- Braces an upright post of a moving gantry bridge against fore-and-aft forces.
- Datum: the corner where the post's rear face meets the base plate.
- Post: 138 mm high, 45 mm wide, with M4 clearance holes on its centreline at 20, 54, 88 and 122 up. The screws reach 8.3 mm past its rear face.
- Base plate: ends 83 mm behind the post, with M5 clearance holes on the same centreline at 30 and 62 behind it. The screws reach 7.5 mm above its top.
- Load: 160 N m at the corner, in either direction, when the bridge runs into its end stop.
- It rides with the bridge, so mass counts.
- Light dust, room temperature. Make 400 a year.

A triangle gives the longest lever in this space: 82 mm along the plate and the post's full 138 mm. I mill it from 6061 plate, since its two mating edges must be square.

Thickness follows from the screws. At 10 mm, an M5 thread in the edge keeps 2.5 mm of metal on each side.

A window takes out the middle, where little force runs. It leaves a 15 mm bar along the post and a 17 mm sill, deep enough for threads of 10 and 9 mm with their drill points. The sloping strut is 17.5 mm wide. Its centreline passes about 66 mm from the corner, so 160 N m loads it with 2.4 kN. Over 175 mm² that is 14 MPa, and the brace stays stiff.

The window's corners have 5.5 mm radii, which an ordinary cutter leaves and which avoid sharp notches. The outer heel is rounded by 20 mm.

The part in CadQuery (millimetres):

```python
"""Gusset. Lies flat: x toward the rear, y up."""

import math
import cadquery as cq

EDGE = 0.5
PITCH = {2: 0.4, 2.5: 0.45, 3: 0.5, 4: 0.7, 5: 0.8}  # ISO 261 coarse
DRILL_POINT = 118
UPRIGHT_H = 138
GUSSET_T = 10
GUSSET_L = 82
GUSSET_TOP = 8
GUSSET_HEEL = 8
GUSSET_BAR, GUSSET_SILL, GUSSET_STRUT, GUSSET_R, HEEL_R = 15, 17, 17.5, 5.5, 20
GUSSET_SCREW_Z, GUSSET_THREAD = [20 + 34 * k for k in range(4)], 10
GUSSET_FOOT_X = (30, 62)
RISER_THREAD = 9


def point_length(d):
    return d / 2 / math.tan(math.radians(DRILL_POINT / 2))


def core_depth(d, thread):
    """The tap drill goes two pitches further than the thread."""
    return thread + 2 * PITCH[d]


def tapped(plane, points, d, thread):
    """Blind holes along the plane's normal, with the drill's point."""
    core = d - PITCH[d]
    depth = core_depth(d, thread)
    hole = (
        cq.Workplane("XZ")
        .polyline([
            (0, 0),
            (d / 2, 0),
            (d / 2, thread),
            (core / 2, thread),
            (core / 2, depth),
            (0, depth + point_length(core)),
        ])
        .close()
        .revolve(360, (0, 0), (0, 1))
        .val()
    )
    return cq.Workplane(plane).pushPoints(points).eachpoint(lambda loc: hole.moved(loc), True)


def gusset_plate():
    slope = math.atan2(UPRIGHT_H - GUSSET_HEEL, GUSSET_L - GUSSET_TOP)
    toe = GUSSET_L - (GUSSET_SILL - GUSSET_HEEL) / math.tan(slope) - GUSSET_STRUT / math.sin(slope)
    tip = GUSSET_SILL + (toe - GUSSET_BAR) * math.tan(slope)
    window = (
        cq.Workplane("XY")
        .polyline([(GUSSET_BAR, GUSSET_SILL), (toe, GUSSET_SILL), (GUSSET_BAR, tip)])
        .close()
        .extrude(GUSSET_T / 2, both=True)
        .edges("|Z")
        .fillet(GUSSET_R)
    )
    window_box = cq.selectors.BoxSelector(
        (GUSSET_BAR - 1, GUSSET_SILL - 1, -GUSSET_T), (toe + 1, tip + 1, GUSSET_T), boundingbox=True
    )
    return (
        cq.Workplane("XY")
        .polyline([(0, 0), (GUSSET_L, 0), (GUSSET_L, GUSSET_HEEL), (GUSSET_TOP, UPRIGHT_H), (0, UPRIGHT_H)])
        .close()
        .extrude(GUSSET_T / 2, both=True)
        .edges(cq.selectors.NearestToPointSelector((GUSSET_L, GUSSET_HEEL, 0)))
        .fillet(HEEL_R)
        .edges(cq.selectors.NearestToPointSelector((GUSSET_TOP, UPRIGHT_H, 0)))
        .fillet(GUSSET_R)
        .cut(window)
        .faces("|Z")
        .edges(window_box)
        .chamfer(EDGE)
    )


result = (
    gusset_plate()
    .cut(tapped("YZ", [(y, 0) for y in GUSSET_SCREW_Z], 4, GUSSET_THREAD))
    .cut(tapped("ZX", [(0, x) for x in GUSSET_FOOT_X], 5, RISER_THREAD))
)
```
